- A dark strip down a robot's chest. It hides the seam between two covers at y = 0 and holds a depth camera and a light bar. Datum: robot centre, x forward, y to the left, z above floor, mm.
- Covers' front face at the seam, z/x: 250/265, 280/246, 305/237, 355/226, 455/214, 545/208. To each side it falls back, at 3° from the seam and a little more further out.
- It is fixed to the left cover only; the right cover's edge slides out under it for service.
- Camera: body 44 × 17 × 6, with a lens 15.8 across and 3 long, looking forward at z 540. It must lie outside the covers. Its 8 lead hole is at y 16, z 536.
- Light bar: 99.8 × 10.8, upright, middle z 405; its 4 lead hole is at y 5, z 370.
- The strip starts at z 250.
- In full view, wiped with disinfectant. Quantity: 200 a year.

People look straight at this part, and it needs crisp edges, a lamp slot and a hollow boss in a 2 mm wall. Vacuum forming would thin the boss; a printed strip this long may warp and needs paint. So I accept a mould even at 200 a year, and keep it cheap: everything draws along x with no slides, and the gate is at the lower end. Black ABS comes out finished. The strip narrows from 50 mm at its foot to about 16.5 mm, which still covers the seam and the lamp's lead hole and leaves about 2.8 mm beside the slot. At the top, a boss about 69 × 35 mm with 2° of draft stands out to x = 217. Behind its 2 mm face the 6 mm camera ends at x = 209, just outside the cover. The lens looks through a 16 mm hole. The back lies 0.2 mm off the covers: room for glue on the left and for sliding on the right.

The part in build123d (millimetres):

```python
"""Tie. The black strip over the front seam, with the camera's boss at its top."""

import math
from functools import cache
from build123d import *

BODY = [(230, -265, 265, 270), (253, -265, 265, 270), (262, -261, 261, 266), (280, -242, 246, 245), (305, -228, 237, 230), (355, -214, 226, 214),
        (455, -202, 214, 201), (545, -195, 208, 195), (700, -187, 205, 188), (800, -183, 203, 185), (880, -176, 198, 180), (1000, -158, 182, 164)]
FULLNESS = 2.85  # 2 is an ellipse, more is squarer
DRAFT = 3  # the half shells lean this much at their parting
BOND = 0.2
TIE = [(250, 25), (272, 14), (300, 10), (350, 8.5), (460, 9), (528, 11)]  # height, half width
TIE_T, TIE_LAMP, TIE_LAMP_Z = 2, (100, 11), 405
EYE, EYE_Z, EYE_FACE, EYE_LENS = (68, 34), 540, 217, 16
UNDER = (Align.CENTER, Align.CENTER, Align.MAX)
CUT, KEEP = Mode.SUBTRACT, Mode.INTERSECT


def sin(degrees):
    return math.sin(math.radians(degrees))


def cos(degrees):
    return math.cos(math.radians(degrees))


def tan(degrees):
    return math.tan(math.radians(degrees))


def aim(at, way):
    """A place whose z axis points along way."""
    return Plane(at, z_dir=way).location


def bore(places, d, depth, above=0):
    """Holes in the part that is being built, down the z axis of each place."""
    with Locations(*places), Locations((0, 0, above)):
        Cylinder(d / 2, depth + above, align=UNDER, mode=CUT)


def row_at(rows, z):
    """A row at any height, on curves through the given rows that never overshoot them."""
    def rate(i, j):
        a, b = [(rows[m + 1][j] - rows[m][j]) / (rows[m + 1][0] - rows[m][0]) for m in (max(i - 1, 0), min(i, len(rows) - 2))]
        return 2 * a * b / (a + b) if a * b > 0 else 0

    k = max(0, min(len(rows) - 2, sum(row[0] <= z for row in rows) - 1))
    step = rows[k + 1][0] - rows[k][0]
    t = max(0, (z - rows[k][0]) / step)
    return [(1 + 2 * t) * (1 - t) ** 2 * rows[k][j] + t * t * (3 - 2 * t) * rows[k + 1][j] + step * t * (1 - t) * ((1 - t) * rate(k, j) - t * rate(k + 1, j)) for j in range(1, len(rows[0]))]


def squircle(turn):
    reach = (abs(cos(turn)) ** FULLNESS + abs(sin(turn)) ** FULLNESS) ** (-1 / FULLNESS)
    return reach * cos(turn), reach * sin(turn)


def skin(z, turn, half=False):
    """The point of the skin at a height and an angle from the nose. A half shell keeps its draft past the parting."""
    (rear, front, width), (u, v) = row_at(BODY, z), squircle(turn)
    lean = tan(DRAFT) * width * (v if half else abs(v))
    return Vector((rear + front) / 2 + ((front - rear) / 2 - lean) * u, width * v, z)


def outward(z, turn, half=False):
    return (skin(z, turn + 0.1, half) - skin(z, turn - 0.1, half)).cross(skin(z + 1, turn, half) - skin(z - 1, turn, half)).normalized()


@cache
def beneath(z, turn, depth, half=False):
    """The point at height z that lies depth under the skin."""
    level = z
    for _ in range(3):
        point = skin(level, turn, half) - outward(level, turn, half) * depth
        level += z - point.Z
    return Vector(point.X, point.Y, z)


def contour(z, depth, first, last, half=False):
    count = max(6, 2 * round((last - first) / 22))
    return Edge.make_spline([beneath(z, first + (last - first) * k / count, depth, half) for k in range(count + 1)], parameters=list(range(count + 1)))


@cache
def layer(outer, inner, levels, first=-4, last=184, half=True):
    """What lies between two depths under the skin, from one angle to another. Without an inner depth it is solid."""
    sections = []
    for z in levels:
        a = contour(z, outer, first, last, half)
        b = inner is not None and contour(z, inner, first, last, half)
        sections.append(Wire([a, Edge.make_line(a @ 1, b @ 1), b, Edge.make_line(b @ 0, a @ 0)] if b else [a, Edge.make_line(a @ 1, a @ 0)]))
    return Solid.make_loft(sections)


LOWER_LEVELS = (232, 239, 245, 251, 255, 259, 263, 268, 274, 281, 290, 301, 315, 332, 352, 376, 404, 436, 470, 506, 544, 582, 620, 658, 696, 730)
TIE_LEVELS = (*LOWER_LEVELS[:15], *range(370, 587, 18))


def under_tie(depth=-BOND, half_angle=36):
    return layer(depth, None, TIE_LEVELS, -half_angle, half_angle, False)


def tie_blank(gate=0):
    """The strip and its boss, reaching into the body."""
    with BuildPart() as part:
        with BuildSketch(Plane.YZ.offset(200)):
            with BuildLine():
                left = Spline(*[(y, z) for z, y in TIE])
                right = Spline(*[(-y, z) for z, y in TIE])
                Line(left @ 0, right @ 0)
                Line(left @ 1, right @ 1)
            make_face()
            with Locations((0, TIE_LAMP_Z)):
                SlotOverall(*TIE_LAMP, rotation=90, mode=CUT)
            if gate:
                with Locations((0, TIE[0][0])):
                    Rectangle(gate, 30)
        extrude(amount=80)
        add(under_tie(-TIE_T - BOND), mode=KEEP)
        add(eye_boss())
        bore([aim((EYE_FACE, 0, EYE_Z), (1, 0, 0))], EYE_LENS, 4, 1)
    return part.part


def eye_boss(inset=0):
    with BuildPart() as part:
        with BuildSketch(Plane.YZ.offset(198 + inset)):
            with Locations((0, EYE_Z)):
                SlotOverall(*[size + 1 - 2 * inset for size in EYE])
        extrude(amount=EYE_FACE - 198 - 2 * inset, taper=2)
        fillet(part.faces().sort_by(Axis.X)[-1].edges(), 5 - inset)
    return part.part


with BuildPart() as part:
    add(tie_blank())
    add(eye_boss(TIE_T), mode=CUT)
    add(under_tie(), mode=CUT)

result = part.part
```
